We need a lid for a power supply's open steel tray. It closes the top and the right side, and steadies both end walls. From the tray's rear, left, bottom corner (x right, y inward, z up, mm):

- The tray's top flanges lie at z 39.2, with M3 threads at (8,5), (82,5), (5.4,134) and (5.4,215).
- Its right wall is 25 high, outer face at x 105.2, with slots 21 long and 1.2 high at y 30 and 218, centred at z 4.1.
- The inner end wall's outside face is at y 240. A harness pulls it outward with 100 N at x 36. A bushing covers x 24.5 to 47.5 there, and a fan x 48 to 88. Both end walls reach x 105, but only x 103 above z 26.8. The inner one is cut back further to make room for bends: to z 38.4 between x 12.5 and 36, and to x 102.2 above z 29.8.
- The rear flange's free edge is at y 5.8 between x 36 and 63.5. Plugging in a cord pushes it inward with 50 N.

The bay is 42 high and 120 wide. Screws go in from above only. Volume: 100,000 a year.

The right wall has slots but no threads, so that side must hook on. Two 20 mm hooks, bent inward from the skirt, enter the slots as the cover slides 2.5 mm to the left. Four screws then lock it.

A hook bent straight from the skirt doesn't go fully home. Its 0.8 mm inside bend reaches up to z 5.3 at the wall's outer face, but the slots end at z 4.7, so the cover stops 0.27 mm short. Each hook is therefore stepped 0.8 mm outward above its bend, which keeps the whole bend outside the wall. Only the flat of the hook enters the slot, with 0.2 mm of play above and below.

The piece is 0.8 mm galvanised steel from a progressive die, 39 mm high and 106 mm wide, or 106.8 mm over the hooks, which the bay has room for. The skirt runs down to z 1 and overlaps the tray's wall by 24 mm, which limits air leaks.

The end walls need backing. An 8 mm tab at x 17 and a 7 mm high ear at the right corner reach down and round outside the inner wall, with 0.1 mm of play. During the slide the tab still clears the bushing by 1 mm. At the rear, a 24 mm tongue is sheared at its sides and bent down 0.2 mm behind the flange's edge, so the cord's push lands on it.

The countersinks are 0.5 mm deep, as much as this sheet takes with a rim left. A thin 0.7 mm head stands 0.2 mm proud.

The part in CadQuery (millimetres):

```python
"""Cover."""

import math
import cadquery as cq

T, R = 0.8, 0.8  # sheet, inside bend radius
BEND, RELIEF, SEAM = R + T, 0.8, 0.2
EDGE_BREAK = 0.2  # on the cut edges that a hand meets
WIDE, TOP_WIDE, LONG, HIGH = 106, 104, 240, 40
WALL_HIGH = HIGH - T
STEP_Z, STEP_ANGLE = 28, 60
STEP_DROP = (WIDE - TOP_WIDE) / math.tan(math.radians(STEP_ANGLE))
TRAY_WIDE, SKIRT_Z = WIDE - T, 1
COVER_SCREWS = [(8, 5), (82, 5), (5.4, 134), (5.4, 215)]
CSK_D = 6
CSK_DEEP = 0.5
TONGUE_X, TONGUE_WIDE, TONGUE_STEP, TONGUE_SHEAR = 48.5, 24, 6, 0.05
TONGUE_Z, TONGUE_ROOT = 36.5, TONGUE_STEP + BEND  # its tip, inside the case
HOOKS = (30, 218)
HOOK_WIDE = 20
HOOK_Z = 3.7
HOOK_TIP = 103
HOOK_OUT = R  # a step outward, which keeps the hook's inside bend out of the tray's slot
TAB_X, TAB_WIDE, TAB_Z, TAB_PLAY = 17, 8, 35, 0.1
EAR_Z, EAR_TIP = (30.3, 37.3), 97


def across(y):
    """The upright plane at y, with x to the right and z up; it faces the rear."""
    return cq.Workplane("XZ", origin=(0, y, 0))


def block(xs, ys, zs):
    """A box between two values of x, y and z."""
    return cq.Workplane(origin=(xs[0], ys[0], zs[0])).box(xs[1] - xs[0], ys[1] - ys[0], zs[1] - zs[0], centered=False)


def about(middle, size):
    return middle - size / 2, middle + size / 2


def folded(plane, long, *middle):
    """A length of bent sheet, from the corners of its middle line."""
    corners = [cq.Vector(*p) for p in middle]
    ways = [(b - a).normalized() for a, b in zip(corners, corners[1:])]
    setbacks = [0, *[(R + T / 2) * math.tan(a.getAngle(b) / 2) for a, b in zip(ways, ways[1:])], 0]
    left, right = [], []  # ends of the flat lengths, on the sheet's two sides
    for i, way in enumerate(ways):
        side = cq.Vector(-way.y, way.x) * (T / 2)
        flat = corners[i] + way * setbacks[i], corners[i + 1] - way * setbacks[i + 1]
        left += [p + side for p in flat]
        right += [p - side for p in flat]
    sheet = plane.moveTo(right[0].x, right[0].y)
    for line in (left, right[::-1]):
        sheet = sheet.lineTo(line[0].x, line[0].y).lineTo(line[1].x, line[1].y)
        for bend, end in zip(line[2::2], line[3::2]):
            sheet = sheet.tangentArcPoint((bend.x, bend.y), relative=False).lineTo(end.x, end.y)
    return sheet.close().extrude(long)


def rims(sheet):
    """The long edges of a sheet's cut faces, which a hand meets."""
    cuts = sheet.faces("%PLANE").filter(lambda f: f.Area() < T * f.outerWire().Length() / 2)
    return cuts.edges("%LINE").filter(lambda e: e.Length() > 5)


TAB_ROOT, HOOK_ROOT = LONG + TAB_PLAY - R, HOOK_Z + 3 * BEND

m = T / 2
cover = folded(across(LONG), LONG, (0, HIGH - m), (TOP_WIDE - m, HIGH - m), (TOP_WIDE - m, STEP_Z + STEP_DROP / 2),
               (WIDE - m, STEP_Z - STEP_DROP / 2), (WIDE - m, SKIRT_Z))

# Hooks that enter the tray's low wall
for y in HOOKS:
    cover = cover.cut(block((TRAY_WIDE, WIDE), about(y, HOOK_WIDE + 2 * RELIEF), (0, HOOK_ROOT + RELIEF)))
    cover = cover.union(folded(across(y + HOOK_WIDE / 2), HOOK_WIDE,
                               (WIDE - m, HOOK_ROOT + RELIEF), (WIDE - m, HOOK_ROOT), (WIDE + HOOK_OUT - m, HOOK_ROOT - BEND),
                               (WIDE + HOOK_OUT - m, HOOK_Z + m), (HOOK_TIP, HOOK_Z + m)))

# Tab and ear that hold the fan wall against a pull on the harness or the fan
behind = LONG + TAB_PLAY + m
cover = cover.cut(block(about(TAB_X, TAB_WIDE + 2 * RELIEF), (TAB_ROOT - RELIEF, LONG), (WALL_HIGH, HIGH)))
cover = cover.union(folded(cq.Workplane("YZ", origin=(TAB_X - TAB_WIDE / 2, 0, 0)), TAB_WIDE,
                           (TAB_ROOT - RELIEF, HIGH - m), (behind, HIGH - m), (behind, TAB_Z)))
cover = cover.cut(block((TOP_WIDE - T, TOP_WIDE), (TAB_ROOT - RELIEF, LONG), (EAR_Z[0] - RELIEF, EAR_Z[1] + RELIEF)))
cover = cover.union(folded(cq.Workplane("XY", origin=(0, 0, EAR_Z[0])), EAR_Z[1] - EAR_Z[0],
                           (TOP_WIDE - m, TAB_ROOT - RELIEF), (TOP_WIDE - m, behind), (EAR_TIP, behind)))

# Step at the rear edge: a tongue, sheared at its sides and pressed down, backs the tray's flange, which is the step's flat floor
cover = cover.cut(block(about(TONGUE_X, TONGUE_WIDE + 2 * TONGUE_SHEAR), (0, TONGUE_ROOT + SEAM), (WALL_HIGH, HIGH)))
cover = cover.union(folded(cq.Workplane("YZ", origin=(TONGUE_X - TONGUE_WIDE / 2, 0, 0)), TONGUE_WIDE,
                           (TONGUE_ROOT + SEAM, HIGH - m), (TONGUE_STEP + m, HIGH - m), (TONGUE_STEP + m, TONGUE_Z)))

cover = rims(cover).chamfer(EDGE_BREAK)
cover = (
    cover.copyWorkplane(cq.Workplane("XY", origin=(0, 0, HIGH)))
    .pushPoints(COVER_SCREWS)
    .cskHole(CSK_D - 2 * CSK_DEEP, CSK_D, 90, depth=T)
)

result = cover
```
